- Two of these hold the axle of a belt pulley beyond each end of a sliding arm stage.
- Stage: an aluminium extrusion 55 mm thick. Its end face has screw ports at 6 and 48 mm from the front face, on two lines 110 mm apart across the width.
- Axle: 17 mm across, fixed, 19.5 mm behind the front face and 48 mm beyond the end. The pulley between the pair is 30 mm wide and 62 mm across its flanges.
- Belt pull: up to 1.2 kN on each piece, straight toward the stage.
- Room: rails of the next stage pass 12.5 mm in front of the front face.
- Both axle seats must line up.
- 240 a year.

The belt presses each piece onto the stage's end, so a plain block in compression suits the load. The screws only locate and hold it.

I mill it from 6061-T6, 60 x 82 mm and 25 mm thick. In front it stands 2 mm proud of the stage, which leaves 10.5 mm to the passing rails. The axle's bore is reamed to 17 mm through the full thickness; the pressure is 1,200 / (17 x 25) = 3 MPa. Lead-ins on both sides help the axle in, and it lines up the pair before they are screwed down.

Two M6 screws run lengthwise, either side of the bore, into the stage's ports. Their heads sit on floors 60 mm above the stage, just beyond the bore's edge at 56.5 mm. M6 x 75 screws then reach 15 mm into the ports.

The outer corners are rounded to 16 mm.

The part in build123d (millimetres):

```python
"""Pulley fork. One cheek of the black bracket at each end of the first stage."""

import math
from build123d import *

CLEAR = {3: 3.4, 4: 4.5, 5: 5.5, 6: 6.6, 8: 9, 10: 11, 12: 13.5}  # ISO 273, medium
COUNTERBORE = {5: (10, 6.5), 6: (11, 6.5), 8: (14, 8.5)}
LEAD_IN = 0.5
BEARING_6003 = (17, 35, 10, 22.8)
FIRST_PORTS = (6, 48)  # screw ports across the thickness
FORK_FROM, FORK_W, FORK_H, FORK_T, FORK_R, FORK_FLOOR = -2, 60, 82, 25, 16, 60
DOUBLING_AXIS = (19.5, 48)  # across the first stage, and beyond its end
X = Vector(1, 0, 0)
Y = Vector(0, 1, 0)
HERE, FLIP = Location(), Rot(180, 0, 0)
UNDER = (Align.CENTER, Align.CENTER, Align.MAX)
CENTRE = [(0, 0)]


def frame(origin, x_dir, z_dir):
    return Location(Plane(origin, x_dir, z_dir))


def at(places, points=CENTRE, z=0, within=HERE, flip=False):
    """A pattern of points, at height z on each of the places, as seen from the piece that stands at within."""
    places = [places] if isinstance(places, Location) else places
    return [within.inverse() * place * Pos(x, y, z) * (FLIP if flip else HERE) for place in places for x, y in points]


def outline(corners, plane=Plane.XY):
    """A face through corners (x, y), or (x, y, radius) where they are rounded."""
    if all(len(corner) == 2 for corner in corners):
        face = Face(Wire.make_polygon(corners))
        return plane * (face if face.normal_at().Z > 0 else -face)
    ends = []
    for before, corner, after in zip(corners[-1:] + corners[:-1], corners, corners[1:] + corners[:1]):
        point = Vector(corner[:2])
        if len(corner) == 2:
            ends.append([point])
            continue
        back, ahead = (Vector(before[:2]) - point).normalized(), (Vector(after[:2]) - point).normalized()
        half = math.radians(back.get_angle(ahead)) / 2
        leg, rise = corner[2] / math.tan(half), corner[2] / math.sin(half) - corner[2]
        ends.append([point + back * leg, point + (back + ahead).normalized() * rise, point + ahead * leg])
    edges = [Edge.make_three_point_arc(*end) for end in ends if len(end) == 3]
    edges += [Edge.make_line(a[-1], b[0]) for a, b in zip(ends, ends[1:] + ends[:1]) if (a[-1] - b[0]).length > 1e-6]
    face = Face(Wire(edges))
    return plane * (face if face.normal_at().Z > 0 else -face)


def drill(places, diameter, depth):
    with Locations(*places):
        Cylinder(diameter / 2, depth, align=UNDER, mode=Mode.SUBTRACT)


def counterbore(places, size, depth, sunk=None):
    drill(places, CLEAR[size], depth)
    drill(places, COUNTERBORE[size][0], sunk or COUNTERBORE[size][1])


def lead_in(places, diameter):
    with Locations(*places):
        Cone(diameter / 2 - LEAD_IN, diameter / 2 + LEAD_IN, 2 * LEAD_IN, align=UNDER, mode=Mode.SUBTRACT)


FORK_HOLES = [(s, 0) for s in FIRST_PORTS]
DOUBLING_PLACE = frame((DOUBLING_AXIS[0], 0, DOUBLING_AXIS[1]), X, Y)

with BuildPart() as part:
    side = [(FORK_FROM, 0), (FORK_FROM + FORK_W, 0), (FORK_FROM + FORK_W, FORK_H, FORK_R), (FORK_FROM, FORK_H, FORK_R)]
    extrude(outline(side, Plane.XZ), FORK_T / 2, both=True)
    drill(at(DOUBLING_PLACE, z=FORK_T / 2), BEARING_6003[0], FORK_T)
    lead_in(at(DOUBLING_PLACE, z=FORK_T / 2) + at(DOUBLING_PLACE, z=-FORK_T / 2, flip=True), BEARING_6003[0])
    counterbore(at(HERE, FORK_HOLES, FORK_H), 6, FORK_H, FORK_H - FORK_FLOOR)

result = part.part
```
